The bed of a large laser cutter is made of 75 loose aluminium blades on which the sheet lies. Each is 4 mm thick, 40 mm high and 1530 mm long. They stand upright across the machine at 45 mm pitch, and three carriers running lengthwise hold them up. Owners lift blades out by hand.

Blade tops are 235 mm above four welded cross members, 80 mm wide, whose centres lie 607.5 and 1822.5 mm either side of the middle. The members aren't level, so each carrier must adjust up or down by 2 mm. Screens close the space 1853 mm from the middle. Crossbars of the bed's frame, from 178.5 mm above the members upward, begin 1707.5 mm from the middle. Assume 1500 N on one carrier, midway between members. Smoke, sparks and offcuts fall past. 300 carriers a year.

Each carrier is a comb with a foot. The laser cuts all 75 slots in one pass, so their pitch needs no fixture, and one fold makes the foot. The sheet is 3 mm galvanised steel, which stands sparks and needs no paint.

Slots are 4.3 mm wide and 25 mm deep: blades drop in by hand, stay upright, and stand 15 mm above the comb, so the cut stays off the steel. The comb is 218 mm high because the blades' height asks for it. Under the slots 193 mm remains, and 1500 N at mid-span gives 1500 × 1215 / 4 / (3 × 193² / 6) = 24 MPa.

The 30 mm foot is drawn 2 mm above the members, on shim packs that go from 0 to 4 mm. Its screws stand in slots with 8 mm of slide, since welded members stray. The screens stray with them, and a carrier 3705 mm long would have only 0.5 mm to the screen at each end, so it might not go in. This one is 8 mm shorter, 3697 mm, which leaves 4.5 mm at each end. The upper part is cut back at both ends for the crossbars, while the lower part runs on to the outer members. If the cut stopped level with the crossbars' undersides, the lower part would just touch them, and a carrier shimmed up by 2 mm would run 2 mm into them. So the cut goes 5 mm deeper: that leaves the ends 171.5 mm high, with 3 mm of air at the highest setting.

The part in CadQuery (millimetres):

```python
"""Blade carrier. x runs along it from its middle, and z up from the floor; the members' tops lie at z = 630."""

import cadquery as cq

SIDES = (-1, 1)  # near, far
CLEAR = {3: 3.4, 4: 4.5, 5: 5.5, 6: 6.6, 8: 9, 10: 11}
WELD_SLIDE = 8  # long pieces meet the welded base with slots
SKIN = 1.5
STRAP = 3
DECK_Z = 810
UNDER_DECK = DECK_Z - SKIN
TIE = 80
CROSS_PITCH, CROSS_Z = 1215, 550
CROSS_TOP = CROSS_Z + TIE
BED_L = 3475
BAR_W = 30
CARRIER_L = 3697  # leaves 4.5 to the screen at each end
BAR_AIR = 5  # from the crossbars down to the carrier's ends; shimming up takes 2 of it
CARRIER_TOP = 850
CARRIER_FOOT = 30
SHIM = (24, 2)  # square and nominal height of the packs that level the carriers to the nozzle's path
BLADES = 75
BLADE_PITCH = 45
BLADE_T = 4
BLADE_H = 40
BLADE_TOP = 865
BLADE_X = [(k - BLADES // 2) * BLADE_PITCH for k in range(BLADES)]

CARRIER_Z = CROSS_TOP + SHIM[1]  # underside of the foot

# folded angle, with an inside radius of one sheet thickness
carrier = (
    cq.Workplane("YZ")
    .moveTo(0, CARRIER_TOP)
    .lineTo(0, CARRIER_Z + 2 * STRAP)
    .tangentArcPoint((2 * STRAP, CARRIER_Z), relative=False)
    .lineTo(CARRIER_FOOT, CARRIER_Z)
    .lineTo(CARRIER_FOOT, CARRIER_Z + STRAP)
    .lineTo(2 * STRAP, CARRIER_Z + STRAP)
    .tangentArcPoint((STRAP, CARRIER_Z + 2 * STRAP), relative=False)
    .lineTo(STRAP, CARRIER_TOP)
    .close()
    .extrude(CARRIER_L / 2, both=True)
)

# lowered ends, under the crossbars
end_z = UNDER_DECK - BAR_AIR
end_x = BED_L / 2 - BAR_W - 2
ends = (
    cq.Workplane("XY", origin=(0, 0, end_z))
    .pushPoints([(s * (end_x + CARRIER_L / 2), 0) for s in SIDES])
    .box(CARRIER_L, STRAP, CARRIER_TOP - end_z, centered=(True, False, False))
)

# notches for the blades
notches = (
    cq.Workplane("XZ", origin=(0, 0, BLADE_TOP - BLADE_H / 2))
    .pushPoints([(x, 0) for x in BLADE_X])
    .rect(BLADE_T + 0.3, BLADE_H)
    .extrude(-STRAP)
)

# screw slots in the foot
seats = (
    cq.Workplane("XY", origin=(0, 18, CARRIER_Z))
    .rarray(CROSS_PITCH, 1, 4, 1)
    .slot2D(WELD_SLIDE + CLEAR[5], CLEAR[5])
    .extrude(STRAP)
)

result = carrier.cut(ends).cut(notches).cut(seats)
```
